- Holds worm and motor against a worm wheel in a camera head's pan or tilt drive; the mesh must be adjustable. 400 a year.
- Datum: the wheel's axis, with z 0 at the mounting face.
- Wheel: radius 26.6, z 22–32. A bearing boss of radius 27 reaches z 19.
- Worm axis: x 32, z 27, along y. The worm is 15.9 across.
- Worm bearings: 6 × 15 × 5 at y −28 to −23; 10 × 19 × 5 at y 31 to 36.
- Stepper motor: face at y 38, 42.3 square, pilot 22 × 2, four M3 at ±15.5.
- M4 screws come from below at (46, −14), (46, 18), (36, 2). Dowels, 3 mm, stand 5 high at (32, 32) and (44, −27).
- An encoder's reader sits at z 40, with M3 at (43, −27), (49.5, −27).
- Peak output of 4.5 N m puts 180 N along the worm.
- Inside a closed, dry housing.

Worm, bearings and motor must share one axis, so a single milled block of 6061-T6 holds all three. Two walls stand on an 8 mm base, with the wheel between them.

Every bore on the worm's axis is cut from the motor's side, and they step down: 22 mm for the pilot, 19 for the near bearing, a 16.5 mm passage, then 15 for the far bearing. The 15.9 mm worm can therefore go in complete with its bearings. The motor's pilot then holds the near bearing against its shoulder.

The carrier swings on the dowel at (32, 32). Round the other dowel the hole is 4 mm, and an M3 set screw from the outer face presses on that dowel to set the mesh. Three M4 screws then lock it.

The motor wall is 48 mm high and the far wall 40, where the reader sits. A hole through the far wall lets a key reach one motor screw.

CAD program (CadQuery, mm):

```python
"""Worm carrier."""

import cadquery as cq

WORM_CENTRES = 32
WORM_Z = 27
CARRIER_X, CARRIER_Y, CARRIER_BASE, CARRIER_H, CARRIER_FAR_H = (11, 22, 30, 53), (-32, -22, 26, 38), 8, 48, 40
CARRIER_SCREWS, READER_SCREWS = [(46, -14), (46, 18), (36, 2)], [(43, -27), (49.5, -27)]
CARRIER_DOWELS = [(32, 32), (44, -27)]
MESH_HOLE = 4
MESH_SCREW_Z = 3
FAR_BEARING = (6, 15, 5)
FAR_Y = -28
NEAR_BEARING = (10, 19, 5)
NEAR_Y = 31
STEPPER_PITCH = 31
STEPPER_PILOT = 22
PITCH = {3: 0.5, 4: 0.7, 5: 0.8, 6: 1, 8: 1.25, 10: 1.5}
CLEARANCE = {3: 3.4, 4: 4.5, 5: 5.5, 6: 6.6, 8: 9}
SLIP = 0.02
TIGHT = 0.02
DOWEL_D = 3
WORM_PASSAGE = 16.5


def block(xs, ys, zs):
    return cq.Workplane("XY", origin=(xs[0], ys[0], zs[0])).box(
        xs[1] - xs[0], ys[1] - ys[0], zs[1] - zs[0], centered=False
    )


def tap(body, places, size, depth):
    """A blind thread, drilled three pitches deeper."""
    drill = round(size - PITCH[size] + 0.01, 1)
    body = body.cut(places.circle(size / 2).extrude(-depth))
    return body.cut(places.circle(drill / 2).extrude(-(depth + 3 * PITCH[size])))


(x0, x1, x2, x3), (y0, y1, y2, y3) = CARRIER_X, CARRIER_Y

carrier = (
    cq.Workplane("XY")
    .polyline([(x3, y0), (x3, y3), (x0, y3), (x0, y2), (x2, y2), (x2, y1), (x1, y1), (x1, y0)])
    .close()
    .extrude(CARRIER_H)
    .edges("|Z")
    .filter(lambda e: abs(e.Center().x - x2) < 0.1)
    .fillet(7)
    .cut(block((0, x3), (y1, y2), (CARRIER_BASE, CARRIER_H)))
    .cut(block((0, x3), (y0, y1), (CARRIER_FAR_H, CARRIER_H)))
)

# worm bores, all from the motor face
face = cq.Workplane("XZ", origin=(WORM_CENTRES, y3, WORM_Z))
for d, depth in [
    (FAR_BEARING[1] - 2.5, y3 - y0),
    (FAR_BEARING[1] - TIGHT / 2, y3 - FAR_Y),
    (WORM_PASSAGE, y3 - y2),
    (NEAR_BEARING[1] - TIGHT / 2, y3 - NEAR_Y),
    (STEPPER_PILOT + 0.05, 2),
]:
    carrier = carrier.cut(face.circle(d / 2).extrude(depth))

carrier = carrier.cut(
    face.rarray(STEPPER_PITCH, STEPPER_PITCH, 2, 2).circle(CLEARANCE[3] / 2).extrude(y3 - y2)
)
# the key reaches a motor screw through here
carrier = carrier.cut(
    cq.Workplane("XZ", origin=(WORM_CENTRES + STEPPER_PITCH / 2, y1, WORM_Z - STEPPER_PITCH / 2))
    .circle(CLEARANCE[3] / 2)
    .extrude(y1 - y0)
)

# screws and dowels in the base
base = cq.Workplane("XY")
carrier = (
    carrier.cut(base.pushPoints(CARRIER_SCREWS).circle(4 / 2).extrude(CARRIER_BASE))
    .cut(base.pushPoints(CARRIER_DOWELS[:1]).circle((DOWEL_D + SLIP) / 2).extrude(CARRIER_BASE))
    .cut(base.pushPoints(CARRIER_DOWELS[1:]).circle(MESH_HOLE / 2).extrude(CARRIER_BASE))
)

# mesh adjusting screw
carrier = carrier.cut(
    cq.Workplane("YZ", origin=(x3, CARRIER_DOWELS[1][1], MESH_SCREW_Z))
    .circle(3 / 2)
    .extrude(-(x3 - CARRIER_DOWELS[1][0]))
)

carrier = tap(carrier, cq.Workplane("XY", origin=(0, 0, CARRIER_FAR_H)).pushPoints(READER_SCREWS), 3, 6)

result = carrier
```
